- Houses a magnetic switch on the side of a 58 mm barrel. Datums: barrel surface (height) and the clamped end (length).
- Clamp: an M4 screw across the case, 6.5 mm along and 9 mm up, pulls two tabs with 4.5 mm holes together with 1 kN. They start 9.6 mm apart.
- Board: 0.8 mm thick, underside 3.2 mm up, from 5.2 to 30.6 mm along. It is 9.3 mm wide, but only a 3 mm tongue before 14.7 mm. A reed hangs below it.
- Lamp: 3 mm, at 17.8 mm along, its 3.8 mm flange 9.1 mm up and its top at 14.3 mm; must be visible from outside.
- Lead: 4 mm, leaves the far end 9 mm up through a soft sleeve with a 6 mm neck.
- Filled with resin; IP67; up to 200 V AC inside.
- Height up to 20 mm; 6,000 a year.

Open toward the barrel, the case takes board and resin from one side, and the resin closes it. Glass-filled, flame-retardant PBT insulates and stays stiff under the clamp.

The clamped end narrows to 8.4 mm, with round pads that bring it to 9 mm between the tabs. The remaining 0.6 mm lets the screw draw the band tight. Round the tabs' holes 28 mm² of pad bears, so 1 kN gives 35 MPa, which this material carries.

Inside, the walls step in by 0.4 mm at a height of 4 mm. The board stops against that ledge, so the reed always lies at the same distance from the barrel. The roof is 1.6 mm thick, and pockets in the narrow end avoid a heavy lump.

The outside has 2 degrees of draft both ways from a parting line at 7 mm. Slides form the pads and the lead's 5.8 mm hole. A shallow dish round the lamp makes it easier to see.

The model, in CadQuery:

```python
"""Switch case."""

import cadquery as cq

EDGE = 0.5  # radius of inner corners, at the roof and in the lug's pockets
FINE_EDGE = 0.3
BODY_D = 58
BODY_R = BODY_D / 2
SCREW_R = 38
LUG_PAD_W = 9
CASE_L, CASE_W, CASE_H, CASE_PARTING, CASE_DRAFT = 33, 12, 14.5, 7, 2
CASE_STEP = 0.15  # seam along each side, at the parting line
LUG_L, LUG_W, LUG_BEVEL, CASE_BEVEL = 13.3, 8.4, 1.2, 0.6
LUG_HOLE_X, LUG_HOLE_Z, LUG_HOLE_D, LUG_PAD_D = 6.5, SCREW_R - BODY_R, 4.1, 7.5
LUG_DIMPLE_D, LUG_DIMPLE = 4.5, 1
LAMP_X, LAMP_D, DISH_D, DISH_DEPTH = 17.8, 3, 7, 0.6
CASE_WALL, CASE_ROOF, LEDGE, ROOM_X = 1.1, 1.6, 0.4, 10
LUG_POCKET_H, LUG_SLOT_W = 5.4, 1.6  # core-outs in the lug
LAMP_Z = 9.1
LAMP_FLANGE_T = 1
LAMP_SLEEVE_D = 5.2
BOARD_Z = 3.2
BOARD_T = 0.8
GROMMET_Z = 9
GROMMET_NECK_D = 5.8
GROMMET_NECK_L = CASE_WALL + LEDGE
GROMMET_SEAT = cq.Workplane("YZ", origin=(CASE_L, 0, GROMMET_Z))


def sink(seat, d, depth):
    """The cutter for a flat-bottomed hole, down from its seat."""
    return seat.circle(d / 2).extrude(-depth)


def dish(x, bottom_r, top_r, depth):
    """The cutter for a conical recess in the top of the case."""
    return cq.Solid.makeCone(bottom_r, top_r, depth, cq.Vector(x, 0, CASE_H - depth))


def bevelled_corners(side):
    """The corners of the case's wide part, on one side."""
    return [(LUG_L, side - LUG_BEVEL), (LUG_L + LUG_BEVEL, side), (CASE_L - CASE_BEVEL, side), (CASE_L, side - CASE_BEVEL)]


def outline(z, half):
    """A closed outline at a height, from the corners of its one half."""
    points = [(x, -y) for x, y in half] + half[::-1]
    return cq.Workplane("XY", origin=(0, 0, z)).polyline(points).close()


def case_plan(z, inset=0, start=0):
    """The outline of the case's room at a height, set in from the walls."""
    lug, side, step, end = LUG_W / 2 - inset, CASE_W / 2 - inset, LUG_L + inset, CASE_L - inset
    return outline(z, [(start, lug), (step, lug), (step, side), (end, side)])


def case_skin():
    """The outside of the case, drafted both ways from its parting line."""
    lug = [(0, LUG_W / 2), (LUG_L, LUG_W / 2)]
    upper = outline(CASE_PARTING, lug + bevelled_corners(CASE_W / 2 - CASE_STEP)).extrude(
        CASE_H - CASE_PARTING, taper=CASE_DRAFT
    )
    # lug and wide part are drafted apart, for a sharp corner between them;
    # drawn upside down, then turned over about the x axis
    lower = (
        outline(-CASE_PARTING, bevelled_corners(CASE_W / 2))
        .extrude(CASE_PARTING, taper=CASE_DRAFT)
        .union(
            outline(-CASE_PARTING, [(0, LUG_W / 2), (CASE_L / 2, LUG_W / 2)])
            .extrude(CASE_PARTING, taper=CASE_DRAFT)
        )
        .rotate((0, 0, 0), (1, 0, 0), 180)
    )
    pad = (
        cq.Workplane("XZ", origin=(LUG_HOLE_X, 0, LUG_HOLE_Z))
        .circle(LUG_PAD_D / 2)
        .extrude(LUG_PAD_W / 2, both=True)
    )
    return upper.union(lower).faces(">Z").edges().chamfer(FINE_EDGE).union(pad)


def case_room():
    """All that is hollow from the barrel's side: the well for board and potting, the room above it and the lug's core-outs."""
    wall = CASE_WALL + LEDGE
    well = case_plan(0, CASE_WALL, CASE_WALL).extrude(BOARD_Z + BOARD_T, taper=1)
    upper = case_plan(0, wall, ROOM_X).extrude(CASE_H - CASE_ROOF, taper=0.6)
    room = well.union(upper).faces(">Z").edges().fillet(EDGE)
    for length, height in ((ROOM_X - 2 * wall, LUG_POCKET_H), (LUG_SLOT_W, CASE_H - CASE_ROOF)):
        pocket_plan = cq.Sketch().rect(length, LUG_W - 2 * wall).vertices().fillet(EDGE)
        pocket = cq.Workplane("XY", origin=(wall + length / 2, 0, 0)).placeSketch(pocket_plan)
        room = room.union(pocket.extrude(height, taper=0.6))
    sleeve = cq.Solid.makeCone(
        LAMP_SLEEVE_D / 2 - 0.1, LAMP_SLEEVE_D / 2, CASE_H - LAMP_Z, cq.Vector(LAMP_X, 0, LAMP_Z + LAMP_FLANGE_T)
    )
    return room.cut(sleeve)


skin, room = case_skin(), case_room()
lug_hole = (
    cq.Workplane("XZ", origin=(LUG_HOLE_X, 0, LUG_HOLE_Z))
    .circle(LUG_HOLE_D / 2)
    .extrude(CASE_W / 2, both=True)
)
lamp_seat = cq.Workplane("XY", origin=(LAMP_X, 0, CASE_H))

result = (
    skin.cut(room)
    .cut(lug_hole)
    .cut(sink(GROMMET_SEAT, GROMMET_NECK_D, 2 * GROMMET_NECK_L))
    .cut(dish(LUG_HOLE_X, LUG_DIMPLE_D / 2 - 0.2, LUG_DIMPLE_D / 2, LUG_DIMPLE))
    .cut(dish(LAMP_X, DISH_D / 2 - 1.5, DISH_D / 2, DISH_DEPTH))
    .cut(sink(lamp_seat, LAMP_D + 0.1, CASE_H - LAMP_Z))
)
```
